- Back wall of a breaker's spring mechanism; carries its shafts' rear ends, 82 mm from a front plate.
- Datum: cam-shaft axis; x/z in mm, right and up, seen from the front.
- Seats: bearing cup Ø48 0/0; bushes 8 long, Ø18 46/77, -172.5/-69.7, Ø12 -144/39, 58/-75; pillars Ø12 -184/91, -184/-122, 63/-122, 84/16; latch axle Ø10 -65/77.
- Main shaft Ø30 passes at -95/-105.
- Mounting screws M10, ±1.5 mm adjustment: -152/-122, 36/-122, -85/94, 81/-39.
- Pawl post M8, with a 2 mm undercut at the plate's face and a lock nut behind, -44.3/-79.4; motor M6 0/-126, ±35.7/-98.6.
- Spring pegs Ø4 -155.7/-0.5, -70.6/-41.5; Ø6 -33.3/95.7, -82.7/-34.1.
- Solenoids, whose flux returns through this part, M4: -167/30, -185/-25, -121/48, -103/103. Wire clips M4 -178/60, -157/62.
- Loads: 2.9 kN at the cup, 1.5 kN at -172.5/-69.7.
- Room: x -201 to 96, z -140 to 110.
- Sheltered outdoor air; 800 a year.

What matters most is that the shafts stand where they should relative to each other. A flat plate allows that: the laser cuts the outline and larger openings, and then all bearing and spigot seats are bored and reamed in one set-up. Four 6.6 mm holes hold the plate down meanwhile.

It is mild steel, because the solenoids need a magnetic path under their feet. Zinc plating protects it.

The thickness is 8 mm. That supports the bushes over their full length. The M8 post gets 8 - 2 = 6 mm of thread in the plate, since its undercut takes 2 mm; the lock nut behind adds to that. The cup presses with only 2,900 N / (48 x 8 mm) = 7.6 MPa.

The mounting holes are 13 mm wide for M10 screws, so the mechanism can centre itself on the main shaft. That shaft's hole is 34 mm wide. Its 2 mm of clearance exceeds the 1.5 mm of adjustment, so the shaft never touches.

The plate measures 294 x 244 mm and has a window of 50 x 84 mm.

The part in OpenSCAD (millimetres):

```openscad
// Rear plate. Seen from the front, x is right and y is up (the brief's z); the brief's datum, the cam shaft's axis, is at [-8, 235].
// The back face is z = 0, and the front plate lies toward +z.

$fn = 96;

function polar(radius, angle, centre = [0, 0]) = centre + radius * [cos(angle), sin(angle)];

function heading(a, b) = atan2(b[1] - a[1], b[0] - a[0]);

// The point at these distances from a and b: left of the line a to b for side 1, right for -1.
function knee(a, from_a, b, from_b, side) =
    let (span = norm(b - a))
    polar(from_a, heading(a, b) + side * acos((pow(from_a, 2) + pow(span, 2) - pow(from_b, 2)) / (2 * from_a * span)), a);

// Where a point of a piece lies, with the piece at this origin and angle.
function on(origin, angle, point) = polar(point[1], angle + 90, polar(point[0], angle, origin));

function corners(width, height, centre = [0, 0]) =
    [for (i = [-1, 1], j = [-1, 1]) centre + [i * width / 2, j * height / 2]];

PRESS = 0.02;  // press fit of a ring (N7), off the bore
CLEARANCE = [[3, 3.4], [4, 4.5], [5, 5.5], [6, 6.6], [8, 9], [10, 11], [12, 13]];
POLE_X = -63;
LEVER_AXIS = [38, 312];
MAIN_AXIS = [POLE_X - 40, 130];
MAIN_D = 30;
PLATE_T = 8;
PLATE_SIZE = [294, 244];
PLATE_AT = [-59.5, 221.5];
REAR_WINDOW = [[-125, 208], [50, 84]];
BEARING_D = 42;
CUP_WALL = 3;
BUSHES = [[8, 10], [10, 12], [12, 14], [16, 18], [20, 23]];  // wrapped bushes, ISO 3547: bore and seat
REAR_JOURNAL = 10;
CHARGING_D = 16;
POST_STUD = 8;
PILLAR_SPIGOT = lookup(REAR_JOURNAL, BUSHES);
MOUNTS = [[-160, 113], [28, 113], [-93, 329], [73, 196]];  // a key reaches the first three through the front plate, the last from the side
MOUNT_HOLE = 13;
PILLARS = [[-192, 326], [-192, 113], [55, 113], [76, 251]];
TOOLING_HOLES = corners(268, 148, [PLATE_AT[0], 213]);  // the plates are screwed down by these while their seats are machined
CAM_AXIS = [-8, 235];
SPRING_WAY = 202;
SWIVEL = polar(186, SPRING_WAY, CAM_AXIS);
MODULE = 2;
PINION_TEETH = 17;
WHEEL_TEETH = 72;
MOTOR_POST_SCREW = 6;
MOTOR_AXIS = polar(MODULE * (PINION_TEETH + WHEEL_TEETH) / 2, 270, CAM_AXIS);
MOTOR_POSTS = [for (angle = [195, 270, 345]) polar(37, angle)];
RATCHET_TEETH = 36;
RATCHET_ROOT = 50;
PAWL_L = 85;
PAWL_PIVOT = polar(36, 25, LEVER_AXIS);
PAWL_TIP = knee(CAM_AXIS, RATCHET_ROOT, PAWL_PIVOT, PAWL_L, -1);
RATCHET_PHASE = heading(CAM_AXIS, PAWL_TIP);
HOLD_LEAD = 180 / RATCHET_TEETH;  // the pawls are half a tooth out of step, so that each drops in before it takes the load
HOLD_LIFT = 1.7;
HOLD_L = 62;
HOLD_WAY = 94;
HOLD_TIP = polar(RATCHET_ROOT + HOLD_LIFT, RATCHET_PHASE + 180 + HOLD_LEAD, CAM_AXIS);
HOLD_PIVOT = polar(-HOLD_L, HOLD_WAY, HOLD_TIP);
LATCH_AXIS = [-73, 312];
LATCH_TAIL = 87;
TRIP_AXIS = [-152, 274];
TRIP_D = 16;
TRIP_RING_ARM = 18;
TRIP_COIL_ARM = 30;
LATCH_ANGLE = heading(LATCH_AXIS, knee(LATCH_AXIS, LATCH_TAIL, TRIP_AXIS, TRIP_D / 2, 1));
CLOSE_AXIS = [50, 160];
RELEASE_W = 12;
YOKE_OFFSET = 2;
COIL_REACH = 28;
COIL_SCREW = 4;
COIL_SCREWS = [for (side = [1, -1]) [side * 27.5, YOKE_OFFSET - side * 9]];
TRIP_COIL_RUN = 2.5;  // the plungers run free before they strike
COIL_BACK = COIL_REACH + RELEASE_W / 2 + TRIP_COIL_RUN;
COILS = [  // centre, way of the stroke
    [TRIP_AXIS + [-TRIP_COIL_ARM, -COIL_BACK], 90],  // release A
    [TRIP_AXIS + [TRIP_COIL_ARM, COIL_BACK], 270]    // release C
];
REAR_CLIPS = [[-186, 295], [-165, 297]];  // on the rear plate
RETURN_SPAN = 40;
PEG_D = 4;
LEVER_SPAN = 70;
LATCH_SPAN = 90;
LEVER_PEG_D = 6;
HOLD_PEG = [0, 18];
LATCH_PEG = [26, 9];

// Fixed ends of the return springs
TRIP_RETURN = polar(RETURN_SPAN, 279, polar(TRIP_RING_ARM, 180, TRIP_AXIS));
HOLD_RETURN = polar(RETURN_SPAN, 102, on(HOLD_PIVOT, HOLD_WAY, HOLD_PEG));
LEVER_RETURN = polar(LEVER_SPAN, 181, polar(22, 115, LEVER_AXIS));
LATCH_RETURN = polar(LATCH_SPAN, 270, on(LATCH_AXIS, LATCH_ANGLE, LATCH_PEG));

coil_screws = [for (coil = COILS, spot = COIL_SCREWS) on(coil[0], coil[1], spot)];

// Round holes of one diameter
module pierce(diameter, places) {
    for (place = places)
        translate(place) circle(d = diameter);
}

module rounded_rectangle(size, r) {
    offset(r = r) square(size - 2 * [r, r], center = true);
}

module rear_holes() {
    // clear
    pierce(MAIN_D + 4, [MAIN_AXIS]);
    pierce(MOUNT_HOLE, MOUNTS);
    pierce(lookup(6, CLEARANCE), TOOLING_HOLES);

    // bored
    pierce(BEARING_D + 2 * CUP_WALL - PRESS, [CAM_AXIS]);

    // reamed
    pierce(lookup(CHARGING_D, BUSHES), [LEVER_AXIS, SWIVEL]);
    pierce(PILLAR_SPIGOT, concat([TRIP_AXIS, CLOSE_AXIS], PILLARS));
    pierce(REAR_JOURNAL, [LATCH_AXIS]);

    // drilled
    pierce(PEG_D, [TRIP_RETURN, HOLD_RETURN]);
    pierce(LEVER_PEG_D, [LEVER_RETURN, LATCH_RETURN]);

    // tapped
    pierce(POST_STUD, [HOLD_PIVOT]);
    pierce(MOTOR_POST_SCREW, [for (spot = MOTOR_POSTS) on(MOTOR_AXIS, 0, spot)]);
    pierce(COIL_SCREW, concat(coil_screws, REAR_CLIPS));
}

module side_plate(window_at, window) {
    linear_extrude(height = PLATE_T)
        difference() {
            translate(PLATE_AT) rounded_rectangle(PLATE_SIZE, 8);
            children();
            translate(window_at) rounded_rectangle(window, 10);
        }
}

side_plate(REAR_WINDOW[0], REAR_WINDOW[1]) rear_holes();
```
